- First link of each of two mirrored arms that carry a 70 kg carrier; one design for both. Joints 300 apart.
- Datum: shoulder axis, link's underside.
- Shoulder: bearing ring 165 × 22, top at 58; above it a drive cap with a 124 pilot.
- Elbow: bearing ring of bore 80 stands at 68. Below it, a ball bearing 52 × 15 steadies the shaft. A fixed pulley with a 31 spigot stands at 71.
- Belt: pitch 8, 30 wide, middle at 18.5, round 60 teeth at the shoulder and 30 at the elbow; idler seat at 37.5, centre (202, 45.8). Laid from below, inspected from above.
- Loads: shoulder 755 N × 1.042 m / 2 = 394 N m; elbow 755 × 0.758 / 2 = 286 N m; the own weight of fork and arm adds about 180 N m at the shoulder and 80 N m at the elbow; belt 2180 N.
- Room: other shoulder 204 away; outer link's lid at 83.
- Clean room: belt dust stays inside; M8 filter breather on the outer flank.
- 48 a year.

Stiffness and parallel joints come first, so the link is milled from one plate of 6061-T6. The inside is cut first, with the seats of the shoulder's ring and the elbow's ball bearing in the same set-up.

- **Outline:** radius 98 at both ends. With shoulders 204 apart, that leaves 4 to the middle plane.
- **Box:** flanks 15 thick round a hollow 41 high, which clears the belt's upper edge at 33.5. Lids close it from below.
- **Roof:** 27 thick, because it holds the shoulder's ring 17 deep and the whole 15 of the elbow's ball bearing.
- **Rib:** 28 × 104, inside the belt's loop. It carries a joint in the lid, so the long piece comes off without the shoulder's.
- **Elbow collar:** 14 high, round the bearing and its seal; it ends 1 under the outer link's lid.
- **Window:** 60 × 70, over one run of the belt.
- **Breather:** an M8 hole in each flank, one of them plugged, lets the same link serve right and left.

CAD program (CadQuery, mm):

```python
"""Inner link."""

import math
import cadquery as cq

PITCH = {3: 0.5, 4: 0.7, 5: 0.8, 6: 1, 8: 1.25}
TAP_DRILL = {3: 2.5, 4: 3.3, 5: 4.2, 6: 5, 8: 6.8}
CLEARANCE = {3: 3.4, 4: 4.5, 5: 5.5, 6: 6.6, 8: 9}
COUNTERBORE = {3: 6.5, 4: 8, 5: 9.5, 6: 11, 8: 14}


def polar(radius, angle):
    return radius * math.cos(math.radians(angle)), radius * math.sin(math.radians(angle))


def shifted(spots, x):
    return [(x + u, v) for u, v in spots]


def bolt_circle(diameter, count, start=0):
    return [polar(diameter / 2, start + 360 * k / count) for k in range(count)]


def round_lid(length, radius, at_end, stations):
    """Points round a link's lid: on a half circle at each end, and at stations along the flanks between them."""
    half = [polar(radius, 90 + 180 * k / at_end) for k in range(at_end + 1)]
    return half + [(length - u, v) for u, v in half] + grid(stations, either(radius))


def grid(xs, ys):
    return [(x, y) for x in xs for y in ys]


def either(*sizes):
    return [side * size for size in sizes for side in (-1, 1)]


DOWEL_D = 6
DOWEL_L = 20
DOWEL_PRESS = 0.02
LINK = 300
ARM_BEARING, ARM_BEARING_CIRCLES, ARM_BEARING_HOLES = (80, 165, 22), (97, 148), 10
ELBOW_STEADY = (25, 52, 15)
SEAT_PRESS = 0.012
TRACK_T = 1
RING_PLAY, PILOT_PLAY = 0.1, 0.02  # the bolted rings of the shoulder's and the elbow's bearing, in the seat and on the pilot
SMALL_TEETH = 22
LID_T = 5
GASKET_REBATE = 1.6
INNER_R, INNER_H, INNER_WALL, INNER_LAND, INNER_HOLLOW, INNER_ROOF, INNER_MOUTH = 98, 68, 15, 10, 41, 10, 124
COLLAR_R = 96
COLLAR_BORE = 183
COLLAR_H = 14
ELBOW_BOSS = 116
ELBOW_PILOT_H = 3
COLLAR_FLOOR = INNER_H - 1 - TRACK_T
FIXED_PULLEY_H, FIXED_PULLEY_Z = 46, INNER_H + ELBOW_PILOT_H
FIXED_SPIGOT = 31
FIXED_HOLES, FIXED_DOWEL = [polar(19, 360 * k / SMALL_TEETH) for k in (0, 4, 7, 11, 15, 18)], polar(20, 360 * 2 / SMALL_TEETH)  # each lies under a tooth
INNER_BELT_Z = 18.5
IDLER_W = 25
IDLER_THROW = 5
IDLER_SEAT = 14
INNER_IDLER = (197, 45.8)
TENSIONER_W = 35
IDLER_BOSS = 32
IDLER_BOSS_AT = shifted([INNER_IDLER], IDLER_THROW)
IDLER_BOSS_Z = INNER_BELT_Z + (TENSIONER_W - IDLER_W) / 2 + IDLER_SEAT
HATCH_T = 1.5
HATCH_WINDOW = (60, 70, 10)
HATCH_WINDOW_Y = -35
HATCH_POINTS = shifted(grid(either(68), either(77)) + grid(either(40), [0]), LINK / 2)
BREATHER_AT = (140, 21)
INNER_LID_R = INNER_R - INNER_LAND / 2
INNER_SEAM = 100
SEAM_SCREW = 7
LID_RIB = (28, 104, 6)
INNER_SEAM_X = [INNER_SEAM + x for x in either(SEAM_SCREW)]
INNER_LID_POINTS = round_lid(LINK, INNER_LID_R, 5, (50, *INNER_SEAM_X, 150, 200, 250)) + grid(INNER_SEAM_X, (0, *either(42)))

# Screws in clearance holes: diameter, level of the head's seat, spots, grip, sink
SHOULDER_RING_SCREWS = (5, INNER_H - 5.5, bolt_circle(ARM_BEARING_CIRCLES[1], ARM_BEARING_HOLES, 18), INNER_ROOF - 5.5, 5.5)
INNER_IDLER_SCREW = (6, IDLER_BOSS_Z + 23, IDLER_BOSS_AT, 23, 7.5)

# Screws in tapped holes: diameter, length, level of the head's seat, spots, grip, way the head looks (1 up, -1 down)
SHOULDER_CAP_SCREWS = (4, 12, INNER_H + 4.5, bolt_circle(173, 12), 4.5, 1)
ELBOW_FOOT_SCREWS = (5, 30, INNER_H + 16.5, shifted(bolt_circle(ARM_BEARING_CIRCLES[0], ARM_BEARING_HOLES), LINK), 16.5, 1)
FIXED_PULLEY_SCREWS = (4, 50, FIXED_PULLEY_Z + FIXED_PULLEY_H - 4.5, shifted(FIXED_HOLES, LINK), FIXED_PULLEY_H - 4.5, 1)
HATCH_SCREWS = (3, 6, INNER_H + HATCH_T, HATCH_POINTS, HATCH_T, 1)
INNER_LID_SCREWS = (4, 12, -LID_T, INNER_LID_POINTS, LID_T, -1)


def link_slot(radius, height):
    return cq.Workplane("XY").center(LINK / 2, 0).slot2D(LINK + 2 * radius, 2 * radius).extrude(height)


def oblong(width, height, radius, x, y, start, end):
    return cq.Workplane("XY", origin=(x, y, start)).rect(width, height).extrude(end - start).edges("|Z").fillet(radius)


def rod(diameter, start, end, spots=((0, 0),)):
    return cq.Workplane("XY", origin=(0, 0, start)).pushPoints(list(spots)).circle(diameter / 2).extrude(end - start)


def lead_in(body, diameter, x, z, width=0.5):
    """Chamfers the mouth of a bore that opens upwards at (x, 0, z)."""
    r = diameter / 2 + 0.5
    mouth = cq.selectors.BoxSelector((x - r, -r, z - 0.1), (x + r, r, z + 0.1), boundingbox=True)
    return body.edges(mouth).chamfer(width)


def clear(body, d, level, spots, grip, sink):
    """Clearance holes for a row of screws, with their counterbores."""
    return (
        body
        .cut(rod(CLEARANCE[d], level - grip - 0.5, level + sink, spots))
        .cut(rod(COUNTERBORE[d], level, level + sink, spots))
    )


def tap(body, d, length, level, spots, grip, way):
    """Blind tapped holes for a row of screws, with the tap drill's run-on."""
    top = level + way * (1 - grip)
    thread = length + math.ceil(1.5 * PITCH[d])
    drilled = thread + math.ceil(2 * PITCH[d])
    return (
        body
        .cut(rod(TAP_DRILL[d], top, level - way * drilled, spots))
        .cut(rod(d, top, level - way * thread, spots))
    )


def make_inner_link():
    roof, elbow = INNER_H - INNER_ROOF, [(LINK, 0)]
    pilot_top = INNER_H + ELBOW_PILOT_H

    # Hollow link with the shoulder bearing's seat
    body = (
        link_slot(INNER_R, INNER_H)
        .faces(">Z").edges().chamfer(1)
        .cut(link_slot(INNER_R - INNER_WALL, INNER_HOLLOW))
        .cut(link_slot(INNER_R - INNER_LAND, GASKET_REBATE))
        .cut(rod(ARM_BEARING[1] + RING_PLAY, INNER_HOLLOW, roof))
        .cut(rod(INNER_MOUTH, roof, INNER_H))
    )
    body = lead_in(body, INNER_MOUTH, 0, INNER_H)

    # Lid rib and idler boss
    body = (
        body
        .union(oblong(*LID_RIB, INNER_SEAM, 0, 0, INNER_HOLLOW))
        .union(rod(IDLER_BOSS, IDLER_BOSS_Z, roof, IDLER_BOSS_AT))
    )

    # Elbow collar, boss and pilot
    body = (
        body
        .union(rod(2 * COLLAR_R, INNER_H, INNER_H + COLLAR_H, elbow))
        .cut(rod(COLLAR_BORE, COLLAR_FLOOR, INNER_H + COLLAR_H, elbow))
        .union(rod(ELBOW_BOSS, COLLAR_FLOOR, INNER_H, elbow))
        .union(rod(ARM_BEARING[0] - PILOT_PLAY, INNER_H, pilot_top, elbow))
        .cut(rod(FIXED_SPIGOT, INNER_HOLLOW, pilot_top, elbow))
    )
    body = lead_in(body, FIXED_SPIGOT, LINK, pilot_top)
    body = (
        body
        .cut(rod(DOWEL_D - DOWEL_PRESS, pilot_top - DOWEL_L / 2, pilot_top, shifted([FIXED_DOWEL], LINK)))
        .cut(rod(ELBOW_STEADY[1] - SEAT_PRESS, INNER_HOLLOW, INNER_HOLLOW + ELBOW_STEADY[2], elbow))
        .cut(rod(ELBOW_STEADY[1] - 4, INNER_HOLLOW, INNER_HOLLOW + ELBOW_STEADY[2] + 1, elbow))
    )

    # Hatch window and breathers
    body = (
        body
        .cut(oblong(*HATCH_WINDOW, LINK / 2, HATCH_WINDOW_Y, INNER_HOLLOW, INNER_H))
        .cut(cq.Workplane("XZ").center(*BREATHER_AT).circle(8 / 2).extrude(INNER_R, both=True))  # M8, both flanks
    )

    for row in (SHOULDER_RING_SCREWS, INNER_IDLER_SCREW):
        body = clear(body, *row)
    for row in (SHOULDER_CAP_SCREWS, ELBOW_FOOT_SCREWS, FIXED_PULLEY_SCREWS, HATCH_SCREWS, INNER_LID_SCREWS):
        body = tap(body, *row)
    return body


result = make_inner_link()
```
